A toothed belt runs down the left side of a lifting column. Cover its outer side and both edges so that fingers and paint stay out of the pulleys.

Datum: column centre line, heights from the lower pulley's axis.

- Pulleys: 48 mm flanges, at heights 0 and 710, from 56 to 82 mm left. Hubs with set screws reach in to 47 mm left.
- Two posts for M5 screws end 84.5 mm left, at heights 60 and 655, on the centre line.
- A 20 mm shaft at height 0 and a bar 30 mm wide, at heights 32 to 42, both pass out through the guard.
- A carriage passes the column between heights 121 and 592 and reaches 53 mm left.
- A drive plate, 70 mm wide, begins 54 mm left above height 638.

60 a year; it must come off without removing the shaft.

Three sides need covering, so the guard is a channel, folded twice from 1.5 mm 304 sheet with a brushed face. It is 78 mm wide outside and runs from height -24 to 734, level with the pulleys' rims.

The carriage decides how deep the sides may be. Along the middle they stop 56 mm left of the centre line, 3 mm outside it. At both pulleys the front side grows into a lobe that reaches 15 mm left and covers hubs and set screws; the lobes lie below 43 and above 653, out of the carriage's way. Their corners are rounded to 26 mm. The rear side keeps one depth, clear of the drive plate.

A slot 34 mm wide, open at the bottom, lets the guard lift off over shaft and bar. Two 5.5 mm holes take the screws into the posts.

The channel alone would not keep fingers and paint out. Between shaft and bar the slot leaves a hole 34 mm wide and 22 mm high, right in front of the lower pulley where the belt runs onto it, and at open ends both pulleys' rims would lie bare. So slot and ends are closed:

- Slot and lower end: two plates of the same sheet, one the mirror image of the other, lie on the outer face and meet on the centre line with a joint of 0.5 mm. They reach from height -27 to 31 and are 78 mm wide together. Each has a half-round notch of 11 mm radius for the shaft and a foot folded in under the pulley to 56 mm left, 1.5 mm below its rim. Two M4 x 6 screws hold each, in weld nuts inside the guard, 30 mm from the centre line at heights -12 and 20; the plates come off before the guard, and the shaft stays. They are pieces of their own, still to be drawn to these sizes; the guard has the four 4.5 mm holes for them. Without them the slot and the lower end are open, and the belt must not run.
- Upper end: the outer face runs on, 70 mm wide, to height 740, where a third fold lays it as a flap over the pulley to 56 mm left, 2 mm clear of the drive plate. The flap lies 4.5 mm above the rim, because the pulley rises up to 3 mm as the belt is tightened.

With the plates on, the gaps that stay in the outer face and at the ends are 1 mm round the shaft, 2 mm at most round the bar, 1.5 mm over the feet and 5 mm beside the flap, all too narrow for a finger.

The part in build123d (millimetres):

```python
"""Belt guard."""

from build123d import *

RIGHT = (1, 0, 0)
UP = (0, 0, 1)
DOWN = (0, 0, -1)
SIDES = (-1, 1)
CLEAR = {3: 3.4, 4: 4.5, 5: 5.5, 6: 6.6, 8: 9, 12: 13.5}
COLUMN_Z = (42, 675)
YOKE_W = 30
HEAD_SCREW_Z = 655
GUARD_T, GUARD_X, GUARD_Y, GUARD_Z = 1.5, -85.25, 38.25, (-24, 734)
GUARD_STRIP, GUARD_LOBE, GUARD_WAIST = -56, -15, (43, 653)
GUARD_PATH = [(GUARD_LOBE, -GUARD_Y), (GUARD_X, -GUARD_Y), (GUARD_X, GUARD_Y), (GUARD_STRIP, GUARD_Y)]
GUARD_SCREW_Z = 60
FLAP_W, FLAP_Z = 70, 740 - GUARD_T / 2  # over the upper pulley, which rises up to 3 to tighten the belt
FLAP_PATH = [(GUARD_X, GUARD_Z[1]), (GUARD_X, FLAP_Z), (GUARD_STRIP, FLAP_Z)]
PLATE_SCREWS = [(s * 30, z) for s in SIDES for z in (-12, 20)]  # M4, in weld nuts inside; they hold the two plates that close the slot


def facing(point, way, x_dir=None):
    """The place at a point whose z looks that way."""
    return Plane(origin=point, x_dir=x_dir, z_dir=way).location


def about(size, middle=0):
    return middle - size / 2, middle + size / 2


def block(x, y, z, mode=Mode.ADD):
    """A box between two x, two y and two z."""
    with Locations((sum(x) / 2, sum(y) / 2, sum(z) / 2)):
        Box(abs(x[1] - x[0]), abs(y[1] - y[0]), abs(z[1] - z[0]), mode=mode)


def boss(d, length, points, way=UP, mode=Mode.ADD):
    with Locations(*[facing(p, way) for p in points]):
        Cylinder(d / 2, length, align=(Align.CENTER, Align.CENTER, Align.MIN), mode=mode)


def drill(d, depth, points, way=DOWN):
    boss(d, depth, points, way, Mode.SUBTRACT)


def bend_radius(t):
    return t if t < 3 else 1.5 * t


def folded(plane, path, t, span):
    """Sheet whose middle follows a path in the plane, between two distances from that plane."""
    points = [Vector(p) for p in path]
    ways = [(b - a).normalized() for a, b in zip(points, points[1:])]
    normals = [Vector(-w.Y, w.X) for w in ways]
    mitres = [normals[0], *[(a + b) / (1 + a.dot(b)) for a, b in zip(normals, normals[1:])], normals[-1]]
    faces = {s: [p + m * s * t / 2 for p, m in zip(points, mitres)] for s in SIDES}
    with BuildSketch(plane.offset(span[0])) as section:
        Polygon(*faces[-1], *faces[1][::-1], align=None)
        for k in range(1, len(path) - 1):
            for s in SIDES:
                inside = ways[k - 1].cross(ways[k]).Z * s > 0
                fillet(section.vertices().sort_by_distance(faces[s][k])[0], bend_radius(t) + (0 if inside else t))
    extrude(section.sketch, span[1] - span[0], dir=plane.z_dir)


low, high = GUARD_WAIST
with BuildPart() as guard:
    folded(Plane.XY, GUARD_PATH, GUARD_T, GUARD_Z)
    with BuildSketch(Plane.XZ) as front:  # a strip with a round lobe at each end
        Polygon((2 * GUARD_X, GUARD_Z[0]), (GUARD_LOBE, GUARD_Z[0]), (GUARD_LOBE, low), (GUARD_STRIP, low),
                (GUARD_STRIP, high), (GUARD_LOBE, high), (GUARD_LOBE, GUARD_Z[1]), (2 * GUARD_X, GUARD_Z[1]), align=None)
        fillet(front.vertices().group_by(Axis.X)[-1], 26)
    extrude(amount=2 * GUARD_Y, both=True, mode=Mode.INTERSECT)
    folded(Plane.XZ, FLAP_PATH, GUARD_T, about(FLAP_W))  # closes the upper end
    block(about(2 * GUARD_T, GUARD_X), about(YOKE_W + 4), (GUARD_Z[0], COLUMN_Z[0] + 2), Mode.SUBTRACT)
    drill(CLEAR[5], GUARD_T, [(GUARD_X - GUARD_T / 2, 0, z) for z in (GUARD_SCREW_Z, HEAD_SCREW_Z)], RIGHT)
    drill(CLEAR[4], GUARD_T, [(GUARD_X - GUARD_T / 2, y, z) for y, z in PLATE_SCREWS], RIGHT)

result = guard.part
```
